A grapple's jaw plate is 6 mm thick, of 450 HB wear steel, and has two 25 mm pins 67.9 mm apart. One is the jaw's pivot. The other is a pressed stub pin, on which a link pulls with 20 kN, 26 mm inside the plate's inner face. Alone, the plate is too thin to hold that pin upright. Design a reinforcement for its inner face that supports the stub pin and passes its moment to the pivot pin.

The jaw plate's edge is 25 mm from the pivot's axis and at least 29 mm from the stub pin's. The frame's thrust face lies 10.5 mm inside the jaw plate, and 0.5 mm of float must remain. We need 400 a year, for muddy outdoor work.

On the 6 mm plate alone, the link's pull acts 29 mm from the seat's middle. The pressure at the seat's edges would be near 4,000 MPa, and the hole would open out at once. A 10 mm doubler makes the seat 16 mm long. The arm falls to 24 mm and the pressure to about 500 MPa. That still exceeds structural steel's yield, so the doubler is 450 HB wear steel like the plate. Ten millimetres also leaves the 0.5 mm of float.

The outline is two arcs joined by straight tangents, cut by laser: 21 mm radius round the pivot and 25 mm round the stub pin. That leaves a ledge of at least 4 mm inside the jaw plate's edge for a fillet weld all round.

Both 25 mm holes are reamed together with the jaw plate after welding, so that each pin finds one straight seat. They have 0.5 mm chamfers.

The model, in CadQuery:

```python
"""Jaw doubler. From pin A at the origin along +X to the stub pin."""

import math
import cadquery as cq

A = (0, 0)  # pin A, the jaw's pivot
D = (-49, -47)  # the stub pin; only its distance from A counts here
CRANK = math.dist(A, D)
EDGE = 0.5  # broken edges
PIN_HOLE = 25  # H7
DOUBLER_T, DOUBLER_HUB_R, DOUBLER_STUB_R = 10, 21, 25  # thickness, and the radii round pin A and the stub pin


def jaw_plate(outline, thickness, holes):
    """A plate with reamed pin holes, led in from both sides."""
    return (
        outline.extrude(thickness)
        .faces(">Z")
        .workplane(origin=(0, 0, 0))
        .pushPoints(holes)
        .hole(PIN_HOLE)
        .edges(cq.selectors.RadiusNthSelector(0))
        .chamfer(EDGE)
    )


DOUBLER_HOLES = ((0, 0), (CRANK, 0))

flank = math.pi / 2 + math.asin((DOUBLER_STUB_R - DOUBLER_HUB_R) / CRANK)
hub_x, hub_y = DOUBLER_HUB_R * math.cos(flank), DOUBLER_HUB_R * math.sin(flank)
stub_x, stub_y = CRANK + DOUBLER_STUB_R * math.cos(flank), DOUBLER_STUB_R * math.sin(flank)
flat = (
    cq.Workplane("XY")
    .moveTo(hub_x, hub_y)
    .threePointArc((-DOUBLER_HUB_R, 0), (hub_x, -hub_y))
    .lineTo(stub_x, -stub_y)
    .threePointArc((CRANK + DOUBLER_STUB_R, 0), (stub_x, stub_y))
    .close()
)

result = jaw_plate(flat, DOUBLER_T, DOUBLER_HOLES)
```
